This shaft passes a steering movement through a gearbox wall. A lever outside turns it, and a fork inside works the clutch and brake.

The datum is the case's front face, positive to the rear. The front bore is 15 mm, from 0 to 16 mm. The rear bore is 22 mm and ends at the rear face, 247 mm. Both flare on their rear side, since the shaft is pushed in from there while the fork is held in place. The fork's hub is 44 mm long, centred at 100 mm, with 30 mm outside diameter. The lever is 10 mm thick and starts at 261 mm.

A piston pushes the lever with 3.43 kN at 70 mm. The shaft swings 17°. Keep oil in and hose water out at both ends. Each chassis has two, so 600 a year.

The torque is 3,430 × 0.07 = 240 N m. Since everything enters from the rear, the shaft grows step by step: 15 mm front journal, 16.9, 20 mm body, 22 mm rear journal, then a 27 mm collar.

Squares of 17 mm across drive the fork and the lever. They need no keys, and both are milled in one clamping, so the squares stand in line. The lever's hole is turned to set its arm 12° from the fork's. The fork's square is 60 mm long, which lets the hub find its own place.

In a 17 mm square with rounded corners, 240 N m gives about 240 MPa in shear. That is beyond S355, so I use quenched and tempered 42CrMo4. The journals are induction hardened and ground, but the hardening stops short of the lever, which is welded on.

Each journal has an O-ring groove. The collar stops the shaft at the rear face, and a circlip groove at the front holds it there with a washer. It is 282 mm long.

The part in CadQuery (millimetres):

```python
"""Fork shaft. Z points to the rear; the case's front face lies at z = -32."""

import math
import cadquery as cq


def chamfered(points):
    """Turning outline (diameter, z) from corners (diameter, z) or (diameter, z, chamfer)."""
    outline = []
    for before, (d, z, *size), after in zip(points[-1:] + points[:-1], points, points[1:] + points[:1]):
        if not size or not size[0]:
            outline.append((d, z))
            continue
        for other in (before, after):
            share = size[0] / math.hypot((other[0] - d) / 2, other[1] - z)
            outline.append((d + (other[0] - d) * share, z + (other[1] - z) * share))
    return outline


def stepped(outside, start=0, lead=0.5):
    """Turning outline of (diameter, to z) steps outside; ends and steps that lead in are chamfered, grooves stay sharp."""
    end = outside[-1][1]
    spans = [(d, z0, z1) for (d, z1), z0 in zip(outside, [start] + [z for _, z in outside])]
    points = []
    for k, (d, z0, z1) in enumerate(spans):
        for z, j in ((z0, k - 1), (z1, k + 1)):
            at_end = j in (-1, len(spans))
            leads = at_end or (d - spans[j][0] >= 3 * lead and spans[j][2] - spans[j][1] > 4)
            points.append((d, z, lead if leads and z1 - z0 > 2.5 * lead else 0))
    return chamfered(points + [(0, end), (0, start)])


STEER = (68, 160)  # the clutch's axis, rearward and up; the fork's hub is centred at the first figure
WALL = 8
FRONT = -22
FORK_BOSS_FACE = -32
FORK_FRONT_D = 15
FORK_REAR_D = 22
REAR_FACE = 215
CYLINDER_U = REAR_FACE + 19
CIRCLIPS = {15: (1, 14.3, 1.1), 24: (1.2, 22.9, 1.3), 25: (1.2, 23.9, 1.3), 32: (1.5, 30.3, 1.6), 60: (2, 57, 2.15), 68: (2.5, 65, 2.65)}  # DIN 471: thickness, groove diameter, groove width
FORK_SQUARE, FORK_BODY_D, FORK_SEAT_HALF = 17, 20, 30
FORK_JOURNALS = (FORK_FRONT_D - 0.05, FORK_REAR_D - 0.05)
LEVER_T = 10
LEVER_AT = CYLINDER_U - LEVER_T / 2
FORK_WASHER = (15, 28, 2)
O_RING_W = 2.7
FORK_CLIP_AT = FORK_BOSS_FACE - FORK_WASHER[2]
FORK_O_RINGS = ((FORK_FRONT_D - 3, FORK_BOSS_FACE + 6), (FORK_REAR_D - 3, REAR_FACE - 6))  # bore, place
FORK_SEAT, LEVER_SEAT = (STEER[0] - FORK_SEAT_HALF, STEER[0] + FORK_SEAT_HALF), (LEVER_AT, LEVER_AT + LEVER_T + 4)  # two squares, in line
FORK_SHAFT = stepped([(FORK_JOURNALS[0], FORK_CLIP_AT - CIRCLIPS[15][2]), (CIRCLIPS[15][1], FORK_CLIP_AT), (FORK_JOURNALS[0], FORK_O_RINGS[0][1] - O_RING_W / 2),
                      (FORK_O_RINGS[0][0], FORK_O_RINGS[0][1] + O_RING_W / 2), (FORK_JOURNALS[0], FRONT + WALL + 4), (FORK_SQUARE - 0.1, FORK_SEAT[0]), (FORK_BODY_D, REAR_FACE - 18),
                      (FORK_JOURNALS[1], FORK_O_RINGS[1][1] - O_RING_W / 2), (FORK_O_RINGS[1][0], FORK_O_RINGS[1][1] + O_RING_W / 2), (FORK_JOURNALS[1], REAR_FACE + 0.4),
                      (27, LEVER_AT), (FORK_BODY_D, LEVER_SEAT[1])], FORK_CLIP_AT - 5)

shaft = (
    cq.Workplane("XZ")
    .polyline([(d / 2, z) for d, z in FORK_SHAFT])
    .close()
    .revolve(360, (0, 0, 0), (0, 1, 0))
)
for start, end in (FORK_SEAT, LEVER_SEAT):
    around_square = (
        cq.Workplane("XY", origin=(0, 0, start))
        .rect(2 * FORK_BODY_D, 2 * FORK_BODY_D)
        .rect(FORK_SQUARE, FORK_SQUARE)
        .extrude(end - start)
    )
    shaft = shaft.cut(around_square)

result = shaft
```
